Half a clevis, used in three places on a pallet truck: a pair under the lift cylinder and a pair at each of two guide links. That makes 1,200 a year of one part.

Measured from the pin's axis:
- The base surface is 43.65 mm below.
- The pin is 20 mm in diameter, with a 12 mm long press seat in one lug of a pair.
- The inner faces of a pair are 31.4 mm apart.
- The cylinder pushes the pair toward its base with up to 33 kN. A link loads its pair with 6 kN.
- The cylinder's body, 66 mm across, begins 27 mm above the axis and tilts by 1.5°.
- A wall stands 31.65 mm behind.
- The cylinder's lugs also end the steering's travel. A stop lands on a lug's outer face within 8 mm of the base, with 4 kN. Its outer end is then 20.3 mm ahead of the axis.
- The stop comes up through a round opening in the base. The opening's edge passes under the cylinder's lugs, 19.3 mm ahead of the axis at their outer faces.

The cylinder governs. Each lug takes 16.5 kN, which on a 20 mm pin in 12.7 mm plate is 65 MPa. The same thickness holds the 12 mm press seat, so I cut the lug from 12.7 mm S355 by laser and weld it on.

The cylinder's body overhangs the lugs, so they may rise only 25 mm above the axis. The tilt lowers the body's edge by 0.9 mm, which leaves about 1 mm. Corners of 24 mm radius make the top almost round.

The lug is 50 mm wide. Behind, 25 mm stays clear of the wall. In front, 25 mm overlaps the steering stop by 4.7 mm; over 8 mm of height the 4 kN makes about 100 MPa. A lug 40 mm wide would let the stop pass. The weld ends at the opening's edge and doesn't go round the lug's front, so the stop meets bare plate.

The laser cuts the pin's hole to 19 mm. Each pair is reamed in line to 20 mm after welding, so the pin goes through both. The program shows the finished hole: cut at 20 mm, it would leave the reamer nothing to true up.

CAD program (FreeCAD, mm):

```python
"""Lug. Half a clevis, for the upper links and the cylinder's foot. Origin: the pin; it stands on z = -LUG_H. The pin's hole is drawn as reamed; the laser cuts it to 19."""

import FreeCAD as App
import Part
from FreeCAD import Vector

WALL = 6.35
LUG = 12.7
LINK_FOOT = (350, 690)
CHASSIS_X = 300
BULKHEAD_FACE = CHASSIS_X + WALL
LUG_H = LINK_FOOT[0] - BULKHEAD_FACE

lug = Part.makeBox(50, LUG, LUG_H + 25, Vector(-25, -LUG / 2, -LUG_H))
top_corners = [
    e for e in lug.Edges
    if abs(abs(e.CenterOfMass.x) - 25) < 1e-4 and abs(e.CenterOfMass.z - 25) < 1e-4
]
lug = lug.makeFillet(24, top_corners)
lug = lug.cut(Part.makeCylinder(20 / 2, LUG + 2, Vector(0, -LUG / 2 - 1, 0), Vector(0, 1, 0)))

result = lug
Part.show(result)
```
